This latch locks the top of a plug-in power unit to the shelf above it. It turns by finger on an M5 screw, through a 5.3 mm hole in the unit's 1.5 thick front lip. It sits behind the lip, with a spring washer 0.6 high between them. A jam nut behind the latch locks it to the screw.

From the hole's centre:
- the lip's lower edge is 8.5 below;
- the unit's top sheet lies from 6.5 to 8 above, and bends down into the lip with an inside radius of 1.5;
- a slot in that sheet runs from 6.2 left to 22 right, and ends 3.2 behind the lip.

Upright, the latch must reach at least 8 above the sheet. Turned 90° clockwise, it must lie wholly under it. The cabinet's shut door is 7.5 in front of the lip's front face.

Someone may pull the locked unit with 200 N. Half of that comes on this latch, at worst on its tip. We build 2,000 units a year, one latch in each, for dry indoor use.

A flat blade behind the lip does the locking, so this is 2 mm DC01 sheet, laser cut, chamfered along one edge, bent once, tapped M5 and zinc plated.

The upper end stands 16.5 above the pivot, which is 8.5 above the top sheet. Under a pull the blade leans back on the slot's rear edge. With 100 N on the tip it sees 100 x 8.5 / (16.15 x 2² / 6) = 79 MPa, which this steel bears.

The left edge is 6.15 from the pivot, and that does two jobs. Upright, it meets the slot's end and stops the latch. Turned level, it becomes the upper edge and passes 0.35 under the flat of the sheet. Left of the slot, though, a sharp front corner would clear the bend into the lip by only 0.04, less than the screw's play of 0.15 in its hole, and could rub there. So that corner is broken by 0.3 x 45° along the whole left edge, which leaves 0.2.

The finger tab is bent forward from the lower right of the blade. It stays at least 2.6 below the lip through the whole turn, so the lip needs no cut-out. It ends 5.9 in front of the lip, which leaves 1.6 to the door.

CAD program (FreeCAD, mm):

```python
"""Top latch. X across, Y along the blade, Z toward the hand."""

import FreeCAD as App
import Part
from FreeCAD import Vector
from math import cos, radians, sin

M5 = (5, 0.8)
TOP_LATCH_W, TOP_LATCH_L = (-6.15, 10), (-26, 16.5)  # from its screw
TOP_LATCH_T = 2
TOP_LATCH_TAB, TOP_LATCH_TAB_OUT = (11.5, 8), 2.2  # length, height; beside the blade
TOP_LATCH_BREAK = 0.3  # at 45 degrees, along the left edge's front corner


def fold(x, height, t, r, ends):
    """Sheet of thickness t along a middle line, bent with the inside radius r."""
    inner, outer = x - t / 2, x + t / 2
    y = ends[0]
    centre = Vector(inner - r, y, r)

    def on_bend(radius, angle):
        a = radians(angle)
        return centre + Vector(radius * cos(a), 0, radius * sin(a))

    outside = [on_bend(r + t, a) for a in (-90, -45, 0)]
    inside = [on_bend(r, a) for a in (0, -45, -90)]
    profile = Part.Wire([
        Part.makeLine(Vector(0, y, -t), outside[0]),
        Part.Arc(*outside).toShape(),
        Part.makeLine(outside[2], Vector(outer, y, height)),
        Part.makeLine(Vector(outer, y, height), Vector(inner, y, height)),
        Part.makeLine(Vector(inner, y, height), inside[0]),
        Part.Arc(*inside).toShape(),
        Part.makeLine(inside[2], Vector(0, y, 0)),
        Part.makeLine(Vector(0, y, 0), Vector(0, y, -t)),
    ])
    return Part.Face(profile).extrude(Vector(0, ends[1] - ends[0], 0))


(left, right), (low, high), (tab_l, tab_h) = TOP_LATCH_W, TOP_LATCH_L, TOP_LATCH_TAB
tab_x = right + TOP_LATCH_TAB_OUT

latch = Part.makeBox(right - left, high - low, TOP_LATCH_T, Vector(left, low, -TOP_LATCH_T))
# the upright edges, but for the one at the tab
corners = [
    e for e in latch.Edges
    if e.BoundBox.ZLength > TOP_LATCH_T / 2
    and e.BoundBox.XLength < 0.01
    and e.BoundBox.YLength < 0.01
    and not (e.CenterOfMass.x > 0 and e.CenterOfMass.y < 0)
]
latch = latch.makeFillet(1.5, corners)
latch = latch.fuse(fold(tab_x, tab_h, TOP_LATCH_T, 1, (low, low + tab_l))).removeSplitter()
latch = latch.cut(Part.makeCylinder(M5[0] / 2, TOP_LATCH_T + 2, Vector(0, 0, -TOP_LATCH_T - 1)))
# the broken corner clears the bend into the lip when the latch is level
wedge = Part.makePolygon([
    Vector(left - 1, low, -TOP_LATCH_BREAK - 1),
    Vector(left + TOP_LATCH_BREAK + 1, low, 1),
    Vector(left - 1, low, 1),
    Vector(left - 1, low, -TOP_LATCH_BREAK - 1),
])
latch = latch.cut(Part.Face(wedge).extrude(Vector(0, high - low, 0)))

result = latch
Part.show(result)
```
